- Closes the top of the rear half of a kiosk robot's head, and gives the head its crest.
- Datum: the head's parting plane, at the height of the seam round the opening.
- The opening is about 198 mm wide at the parting plane and reaches about 134 mm back, with cut-off rear corners, both measured to the outside of its wall. That wall is 3 mm thick.
- The rim of the opening slopes inward and down, towards a point 140 mm below the seam on the parting plane.
- A matching front piece meets this one at the parting plane, with a 0.6 mm gap. Both outlines must run on flush.
- The head may rise at most 45 mm above the seam.
- Load: a hand's push of up to 80 N; more would tip the robot.
- Indoors, painted to match the head. 40 a year.

This is a visible shell with a curved surface, a crisp step and hardly any load. At 40 a year a mould doesn't pay, so it is sintered from PA12 powder, then filled and painted.

The wall is 3 mm, as on the head below, so the two edges match. The lower edge follows the same funnel as the rim. It meets the wall nearly square, so neither piece ends in a feather edge that would chip, and the crown centres itself from side to side as it is set down. Nothing keeps it from sliding forward, so crown and head are held with their parting faces against a flat board until the glue has set.

It is bonded. The seat is some 370 mm long and 3 mm wide, about 1,100 mm², so 80 N gives 0.07 MPa.

The crest rises 36 mm above the seam. Its foot and lip have tight blends so that they still read as lines under paint, while the top rounds over softly.

The model, in CadQuery:

```python
"""Rear crown. The origin lies on the floor under the robot: the seam round the opening is at z = 1564, the parting plane at y = -15, and +y points to the back."""

import math
import cadquery as cq

WALL = 3  # of all shells and covers
SEAM = 1.2  # gap between two shells of the robot's body; the head's halves have half of it
HEAD_Z = 1401
HEAD_SEAM_Y = -15
CROWN_Z = HEAD_Z + 163  # each half's crown is printed apart and bonded on flush
CROWN_SEAT_APEX, CROWN_SEAT_DEEP = 140, 4  # below that seam; the crown's seat is a funnel that meets the wall square
HELMET = [(1390, 78, -88, 54, 0.41), (1414, 93, -134, 75, 0.52), (1452, 115, -144, 112, 0.5), (1500, 121, -150, 134, 0.45), (1535, 119, -155, 134, 0.47),
          (1561, 104, -131, 123, 0.43), (1574, 85, -112, 110, 0.43), (1585, 72, -110, 93, 0.48), (1598, 42, -64, 54, 0.45), (1600, 10, -26, -4, 0.41)]
HELMET_BLENDS = [30, 30, 30, 5, 30, 4, 4, 30]  # crisp at the brow, and at the foot and the lip of the crest


def both_sides(half):
    return [(-x, *rest) for x, *rest in half[::-1]] + list(half)


def eased(line, blends):
    """The polyline with a point before and after each corner, where its blend begins and ends."""
    out = [line[0]]
    for a, b, c, blend in zip(line, line[1:], line[2:], blends):
        before, after = blend if isinstance(blend, tuple) else (blend, blend)
        out += [b + (a - b) * min(before / (a - b).Length, 0.48), b, b + (c - b) * min(after / (c - b).Length, 0.48)]
    return out + [line[-1]]


def bezier_patch(rows):
    """A Bezier surface with these rows of poles."""
    face = cq.Face.makeRuledSurface(cq.Edge.makeBezier(rows[0]), cq.Edge.makeBezier(rows[-1]))
    surface = face._geomAdaptor()
    surface.IncreaseDegree(len(rows[0]) - 1, len(rows) - 1)
    for j, row in enumerate(rows[1:-1], 2):
        for i, pole in enumerate(row, 1):
            surface.SetPole(i, j, pole.toPnt())
    return face.trim(*face._uvBounds())


def sculpted(rows, across, along, inset=0):
    """A solid lofted through open sections, with every crease blended: across gives the blends within a section, along those from one section to the next.
    The first and last sections lie flat, and all sections end in one plane. With inset it is the room under a wall of that thickness."""
    sections = [eased([cq.Vector(p) for p in row], across) for row in rows]
    cage = [list(row) for row in zip(*(eased(column, along) for column in zip(*sections)))]
    high, wide = len(cage), len(cage[0])

    def sunk(i, j):
        ways = [cage[i][k + 1] - cage[i][k] for k in (j - 1, j) if 0 <= k < wide - 1]
        rises = [cage[k + 1][j] - cage[k][j] for k in (i - 1, i) if 0 <= k < high - 1]
        normals = [way.cross(rise).normalized() for way in ways for rise in rises]
        mean = sum(normals, cq.Vector()).normalized()
        return cage[i][j] - mean * (inset * (2 - sum(n.dot(mean) for n in normals) / len(normals)))

    net = [[sunk(i, j) for j in range(wide)] for i in range(high)]
    back = (cage[0][-1] - cage[0][0]).cross(cage[-1][0] - cage[0][0]).normalized()
    for i in (0, -1):
        square = (cage[i][wide // 2] - cage[i][0]).cross(cage[i][-1] - cage[i][0]).normalized()
        net[i] = [p - square * (p - net[i][wide // 2]).dot(square) for p in net[i]]
    for row in net:
        for end, run in ((0, row[0] - row[1]), (-1, row[-1] - row[-2])):
            row[end] = row[end] - run * ((row[end] - cage[0][0]).dot(back) / run.dot(back))

    def spans(count):
        return [span for k in range(0, count - 1, 3) for span in (slice(k, k + 2), slice(k + 1, k + 4))][:-1]

    def rim(line):
        return [cq.Edge.makeBezier(line[span]) for span in spans(len(line))]

    def flat(edges):
        return cq.Face.makeFromWires(cq.Wire.assembleEdges(edges))

    sills = [cq.Edge.makeLine(row[0], row[-1]) for row in (net[0], net[-1])]
    flanks = [bezier_patch([row[v] for row in net[u]]) for u in spans(high) for v in spans(wide)]
    ends = [flat([*rim(row), sill]) for row, sill in zip((net[0], net[-1]), sills)]
    rear = flat([*rim([row[0] for row in net]), *rim([row[-1] for row in net]), *sills])
    return cq.Solid.makeSolid(cq.Shell.makeShell([*flanks, *ends, rear]))


def mirrored_blends(blends):
    return [b[::-1] if isinstance(b, tuple) else b for b in blends[::-1]] + list(blends)


def level(z, points):
    return [(*p, z)[:3] for p in points]


def helmet(side, inset=0):
    """The head's body before (-1) or behind (1) its seam, which it overruns."""
    rows = []
    for z, wide, front, back, square in HELMET:
        y, square = (front, square) if side < 0 else (back, math.tan(math.pi / 8))
        half = [(wide * square, y), (wide, HEAD_SEAM_Y + (y - HEAD_SEAM_Y) * square), (wide, HEAD_SEAM_Y - side * 40)]
        rows.append(level(z, both_sides(half)[::-side]))
    return sculpted(rows, mirrored_blends([60, 60]), HELMET_BLENDS, inset)


def keep_side(side):
    return cq.Workplane("XY", origin=(0, HEAD_SEAM_Y + side * (SEAM / 4 + 100), HEAD_Z)).box(300, 200, 250, centered=(True, True, False))


def crown_funnel(side):
    """It parts crown and head along their seam, so that both end in a full edge and the crown centres itself from side to side."""
    level_cut = cq.Face.makePlane(400, 400, cq.Vector(0, 0, CROWN_Z), cq.Vector(0, 0, 1))
    seam = helmet(side).intersect(level_cut).Faces()[0].outerWire()
    apex = cq.Vector(0, HEAD_SEAM_Y, CROWN_Z - CROWN_SEAT_APEX)
    rims = [seam.translate(apex * -1).scale(1 + rise / CROWN_SEAT_APEX).translate(apex) for rise in (-CROWN_SEAT_DEEP, HELMET[-1][0] + 1 - CROWN_Z)]
    return cq.Solid.makeLoft(rims, True)


side = 1

crown = (
    cq.Workplane(obj=helmet(side))
    .cut(cq.Workplane(obj=helmet(side, WALL)))
    .intersect(cq.Workplane(obj=crown_funnel(side)))
    .intersect(keep_side(side))
)

result = crown
```
